The last bone of the robot's arm runs from the forearm's roll drive into a closed fist, and carries the covers of both.

Take z = 0 at the drive's output face, with the arm hanging down and y to the back.

- Output: 18 mm pilot, 2 mm high, six M3 threads on a 26 mm circle, the first 30° from the x axis, and one 3 mm dowel at radius 13, which stands out 3 mm. It is at x = 13 on one arm and x = -13 on the other.
- The drive's ring surrounds the joint down to z = -2.5, with a 42 mm bore.
- Forearm covers: at z = -46 and -92, the rear cover's 7.8 mm wells end at y = -6 and the front cover's posts at y = -9.5. A 2.2 mm screw joins them through your part. At z = -16 and -110, ribs inside both covers straddle your part and sit on it, at y = ±14.6 and ±6.9.
- Fist halves: the same at z = -146 and -172, with wells at y = 2 and posts at y = -2.
- The fist's inside ends at z = -198.

Worst load: 140 N across the fist at z = -170, in any direction, when the shoulder stalls. The payload is 2 kg. No cable passes. 6,000 a year, two a robot; left and right should be one part.

The load is bending that grows from the fist to the drive, so the frame tapers. A 4 mm blade carries two ribs on each face. Over the ribs it is 30 mm deep at the root and 12 mm at z = -120. There 140 N × 50 mm = 7 N m acts on about 164 mm³, or 43 MPa, well below the 160 that A380 bears.

It is die cast, parted along the blade's middle, so flange, ribs and cups draw to front and back without slides. The 36 mm flange turns inside the ring's bore with 3 mm to spare all round.

Two cups bring the metal forward, so that 3.5 mm of it lies between the forearm covers' wells and posts. In the fist the blade between the ribs fills the 4 mm between the halves. Two dowel holes, at x = 13 and -13, let one casting serve both arms. The pilot is a shallow recess, since no cable needs a way through.

The model, in FreeCAD:

```python
"""Forearm frame."""

import math
import FreeCAD as App
import Part
from FreeCAD import Vector

X, Y, Z = Vector(1, 0, 0), Vector(0, 1, 0), Vector(0, 0, 1)
FRONT, BACK = Vector(0, -1, 0), Y
FOREARM_LENGTH = 120
WELL_R = 3.9

# Cover screws: where the well's floor lies on the frame, and the grip
FOREARM_MOUNTS = [(Vector(0, -6, z), 3.5) for z in (-46, -92)]
FIST_MOUNTS = [(Vector(0, 2, z), 4) for z in (-26, -52)]

# The small joint module
STAND = 4.5  # the output face stands so far before the mounting face
HUB_CIRCLE = 26  # screws of the output
PILOT = 18
HUB_R = 18  # radius of a link's flange on it
DOWEL_D = 3

PILOT_H = 2
PRESS = 0.02
GAP = 0.5  # between a frame's ring and the link that turns in front of it
CAST_DRAFT = 2
CLEARANCE = {2: 2.4, 3: 3.4}
HEAD_D = {3: 6.72}  # ISO 10642
POINT = 0.3  # length of a 118 degree drill's point, in diameters
FOREARM_RIB = (4.5, 7.9, 15, 6, 3.2)  # x from and to; height at the root, the wrist and the tip
LEAD = 1.2  # the tool cuts from so far before the point


def slope(degrees):
    return math.tan(math.radians(degrees))


def both(half):
    """A symmetric outline from its half on the +x side."""
    return [*half, *((-u, v, r) for u, v, r in reversed(half))]


def box_outline(u0, u1, v0, v1, r=0):
    return [(u0, v0, r), (u1, v0, r), (u1, v1, r), (u0, v1, r)]


def outline(corners, inset=0, height=0):
    """A closed wire through corners (x, z, radius), set in by inset; the height is toward the front."""
    points = [Vector(u, -height, v) for u, v, _ in corners]
    area = sum(a.cross(b).dot(FRONT) for a, b in zip(points, points[1:] + points[:1]))
    hand = math.copysign(1, area)
    ways = [(b - a).normalize() for a, b in zip(points, points[1:] + points[:1])]
    ends = []
    for k, point in enumerate(points):
        a, b = ways[k - 1], ways[k]
        turn = math.atan2(a.cross(b).dot(FRONT), a.dot(b))
        point = point + FRONT.cross(a + b) * (hand * inset / (1 + a.dot(b)))
        r = corners[k][2]
        if r:
            r -= inset * math.copysign(1, turn * hand)
            leg = r * math.tan(abs(turn) / 2)
            middle = point + (b - a).normalize() * (r / math.cos(turn / 2) - r)
            ends.append((point - a * leg, middle, point + b * leg))
        else:
            ends.append((point, None, point))
    edges = []
    for k, (start, middle, end) in enumerate(ends):
        if middle is not None:
            edges.append(Part.Arc(start, middle, end).toShape())
        edges.append(Part.LineSegment(end, ends[(k + 1) % len(ends)][0]).toShape())
    return Part.Wire(edges)


def prism(corners, end, draft):
    """The outline from the parting to a height; it narrows toward the end by the draft."""
    return Part.makeLoft([outline(corners), outline(corners, slope(draft) * abs(end), end)], True, True)


def peg(at, way, radius, length, draft=0):
    """A cylinder from a point along a direction; it narrows by the draft."""
    if draft:
        return Part.makeCone(radius, radius - slope(draft) * length, length, at, way)
    return Part.makeCylinder(radius, length, at, way)


# A blade from the forearm roll output into the fist; two deep ribs carry the elbow's moment
t = STAND - GAP
end = -FOREARM_LENGTH - 60
near, far, root, wrist, tip = FOREARM_RIB
edge = [(15, -2, 0), (15, -60, 0), (11, -FOREARM_LENGTH + 10, 0), (9, -FOREARM_LENGTH - 14, 0), (9, end, 5)]
side = [(root, -1), (root, -10), (wrist, -FOREARM_LENGTH), (tip, end + 6)]
side += [(-y, z) for y, z in reversed(side)]
profile = [Vector(-20, y, z) for y, z in side]
taper = Part.Face(Part.makePolygon(profile + profile[:1])).extrude(X * 40)

halves, wedges = [], []
for s in (1, -1):
    wedges.append(prism(box_outline(-30, 30, -t - 0.4, 0.7), s * 19, 1))
    halves.append(prism(both(edge), s * 2, 3))
    for k in (1, -1):
        rib = prism(box_outline(k * near, k * far, -2, end + 8), s * (root + 1), 1.5)
        halves.append(taper.common(rib))
flange = peg(Vector(0, 0, 0), -Z, HUB_R, 8).common(wedges[0].fuse(wedges[1]))

# they bring the screws near the front cover
cups = [peg(Vector(at.x, 0, at.z), FRONT, WELL_R + 2.6, grip - at.y, CAST_DRAFT) for at, grip in FOREARM_MOUNTS]
pins = [peg(at, BACK, WELL_R + 0.2, 14, -1.5) for at, _ in FOREARM_MOUNTS]
blank = flange.multiFuse(halves + cups).removeSplitter().cut(pins)

# The pilot bore, dowel holes and screws by which the frame sits on the output
tools = [peg(Z, -Z, PILOT / 2, PILOT_H + 0.5 + 1)]
dowel_r = (DOWEL_D + PRESS) / 2
for s in (1, -1):  # one for each arm
    at = Vector(s * HUB_CIRCLE / 2, 0, 0)
    hole = peg(at + Z * LEAD, -Z, dowel_r, t + 1 + LEAD)
    point_r = dowel_r - 0.1
    point = Part.makeCone(point_r, 0, 2 * POINT * point_r, at - Z * (t + 1), -Z)
    tools.append(hole.fuse(point))

screw_r, head_r = CLEARANCE[3] / 2, HEAD_D[3] / 2
sink = head_r - screw_r
for k in range(6):
    a = math.radians(30 + k * 60)
    at = Vector(HUB_CIRCLE / 2 * math.cos(a), HUB_CIRCLE / 2 * math.sin(a), -t)
    head = Part.makeCone(head_r + LEAD, screw_r, sink + LEAD, at - Z * LEAD, Z)
    tools.append(head.fuse(peg(at + Z * sink, Z, screw_r, t + 1 - sink)))

# The frame's holes for cover screws
fist = [(at - Z * FOREARM_LENGTH, grip) for at, grip in FIST_MOUNTS]
for at, grip in FOREARM_MOUNTS + fist:
    tools.append(peg(at + BACK * LEAD, FRONT, CLEARANCE[2] / 2, grip + 1 + LEAD))

result = blank
for tool in tools:
    result = result.cut(tool)
Part.show(result)
```
